A quarter turn of the handle must draw an oven door in by its last 5 mm or so against sprung seals, then hold it. Design the cam that does this inside the door.

Depths are from the door's front face, other positions from the shaft's axis, with the handle latched and seen from the front.

- Shaft: 11.9 mm, with upright flats 7.9 mm apart from a shoulder at 31 mm deep to its end at 38.7 mm. A 25 mm spring round it presses on the cam's front. An M5 screw in the shaft's end, with a 15 mm washer, clamps the cam against the shoulder.
- Keeper: fixed, hardened, 40 mm below the axis. Its shank is 10 mm, its head 24 mm, and the head's underside lies 31 mm deep. The cam closes clockwise.
- Detent: a ball plunger, M8 x 18, carried by the cam 20 mm above the axis, its nose 21 mm deep.

The keeper pulls with 175 N. Reckon with friction of 0.2; the hand should need no more than 50 N at 100 mm radius. Stay within 34 mm of the axis and 40 mm of depth. We make 2,000 a year, one per door.

The force at the hand decides the ramp. I let it rise 6.5 mm in 20, or 18°. With friction of 0.2 it takes 175 x tan 29° = 97 N at 30 mm radius, which is 29 N at the hand, before bearing friction and detent.

At 18° the ramp is steeper than the friction angle of 11°, so the keeper could push the cam back. The ramp therefore ends 10 mm before the centre line, and a flat face holds the door.

The rim has a radius of 33 mm. It reaches 5 mm behind the keeper's head and clears the shank by 2 mm.

The cam is cut on the laser from 8 mm C45 plate. That thickness gives the plunger 8 mm of thread and leaves about 2 mm at the ramp's thin tip. A lobe opposite the rim carries the plunger.

Ramp and shaft hole are milled. The hole is 8 x 12 mm, and its round corners lie beyond the shaft's flats, so the flats bear fully. The working end is induction-hardened, because it slides under load on a hardened keeper. Zinc plating keeps rust off. The cam is baked at about 200 °C straight after plating, or hydrogen could crack the hardened end.

CAD program (OpenSCAD, mm):

```openscad
// Latch cam. Its face on z = 0 bears behind the keeper's head; the ramp leads. The hole's round corners lie beyond the shaft's flats.

$fn = 96;

SHAFT_D = 12;
DETENT_R = 20;
LOBE_R = 8;
CAM_HOLE_R = 1.5;
PLUNGER_D = 8;
CAM_T = 8;
CAM_R = 33;
CAM_FLATS = 8;
CAM_RAMP = 6.5;
RAMP_FROM = -10;
RAMP_TO = -30;
CORNER_R = 3;
eps = 0.01;

function arc(centre, r, start, sweep, step = 2) =
    [for (a = [0 : step : sweep]) centre + r * [cos(start + a), sin(start + a)]];

module oblong(w, h, r) {
    offset(r) square([w - 2 * r, h - 2 * r], center = true);
}

module cam_outline() {
    rim = arc([0, 0], CAM_R, 210, 80);
    lobe = arc([0, DETENT_R], LOBE_R, 15, 140);
    offset(CORNER_R) offset(delta = -CORNER_R)
        polygon(concat(rim, [[13, 0]], lobe));
}

// The triangle lies in x, z.
module ramp() {
    rotate([90, 0, 0])
        linear_extrude(2 * CAM_R, center = true)
            polygon([
                [RAMP_FROM, 0],
                [RAMP_FROM, eps],
                [RAMP_TO, eps],
                [RAMP_TO, -CAM_RAMP]
            ]);
}

difference() {
    translate([0, 0, -CAM_T])
        linear_extrude(CAM_T) cam_outline();
    translate([0, 0, -CAM_T - eps])
        linear_extrude(CAM_T + 2 * eps) {
            oblong(CAM_FLATS, SHAFT_D, CAM_HOLE_R);
            translate([0, DETENT_R]) circle(d = PLUNGER_D);
        }
    ramp();
}
```
